In each pole of a circuit breaker this part carries the push of the handle to the pawl that closes the contacts. Both have a 1.5 mm hole across the pole. Seen from the handle's axis with the breaker off, the handle's hole is 3.1 mm in front and 2.2 above, and the pawl's is 3.4 behind and 12.0 above. Switching on turns the handle's hole 80 degrees round the axis at 3.8 mm radius and takes the link past dead centre. Across the pole, the handle reaches 3.8 mm to each side of the middle, the pawl lies from 2.1 to 4.1 mm on the right, and the case's right wall is at 7.6 mm. The push peaks at about 25 N. Any lasting bend would cost contact travel over the 4,000 operations. The yearly quantity is 800,000.

Two parallel holes that both turn can be joined by a single wire bent to a U, with its ends as the pivots. At 1.4 mm the wire has 0.1 mm of play in each hole. The legs are 11.75 mm apart, the distance between the holes at off.

The bridge runs 6.7 mm to the right of the middle. With bends of 2.2 mm radius, the legs are then straight up to 4.5 mm, so no bend enters a hole. One leg passes through the full 2 mm of the pawl, and the other reaches 5.8 mm into the handle, which keeps the link square. The wire's outside clears the case wall by 0.2 mm, so the wall also keeps both legs in.

The push acts 3.6 mm beside the bridge and bends it: 25 × 3.6 / 0.27 mm³ = about 330 N/mm². Soft steel wire could take a set at that stress and shorten the linkage. Spring steel returns to its length.

The part in FreeCAD (millimetres):

```python
"""Link. Its origin is the middle of the pole, on the centre line of the handle's hole; x runs to the right and -y toward the pawl's hole."""

from math import cos, dist, radians, sin

import FreeCAD as App
import Part
from FreeCAD import Vector

AXLE = (61, 32.5)
SWING = 80
CRANK_R, CRANK_ANGLE = 3.8, 35
PIVOT = (49.5, 51.5)
PAWL_PIN, LINK_EYE = (9.9, -3.5), (7.6, -6.7)
RESET = 9  # at off the link draws the pawl this far back from the latch: twice what the bores' play takes
LINK_D, LINK_R, LINK_X, LINK_ENDS = 1.4, 2.2, 6.7, (-2, 2.1)


def turn(point, angle, about=(0, 0)):
    """A point given from `about`, turned round it."""
    c, s = cos(radians(angle)), sin(radians(angle))
    return (about[0] + point[0] * c - point[1] * s, about[1] + point[0] * s + point[1] * c)


def main(point):
    return turn(point, 0, PIVOT)


CRANK, CRANK_ON = (turn((CRANK_R, 0), CRANK_ANGLE + a, AXLE) for a in (0, SWING))
EYE = turn((LINK_EYE[0] - PAWL_PIN[0], LINK_EYE[1] - PAWL_PIN[1]), RESET, main(PAWL_PIN))
LINK_L = dist(CRANK, EYE)

bend_x = LINK_X - LINK_R
mid = LINK_R * cos(radians(45))
a = Vector(bend_x, 0, 0)
b = Vector(LINK_X, -LINK_R, 0)
c = Vector(LINK_X, -LINK_L + LINK_R, 0)
d = Vector(bend_x, -LINK_L, 0)

path = Part.Wire([
    Part.LineSegment(Vector(LINK_ENDS[0], 0, 0), a).toShape(),
    Part.Arc(a, Vector(bend_x + mid, -LINK_R + mid, 0), b).toShape(),
    Part.LineSegment(b, c).toShape(),
    Part.Arc(c, Vector(bend_x + mid, -LINK_L + LINK_R - mid, 0), d).toShape(),
    Part.LineSegment(d, Vector(LINK_ENDS[1], -LINK_L, 0)).toShape(),
])
profile = Part.Wire(Part.makeCircle(LINK_D / 2, Vector(LINK_ENDS[0], 0, 0), Vector(1, 0, 0)))

result = path.makePipeShell([profile], True, False)
Part.show(result)
```
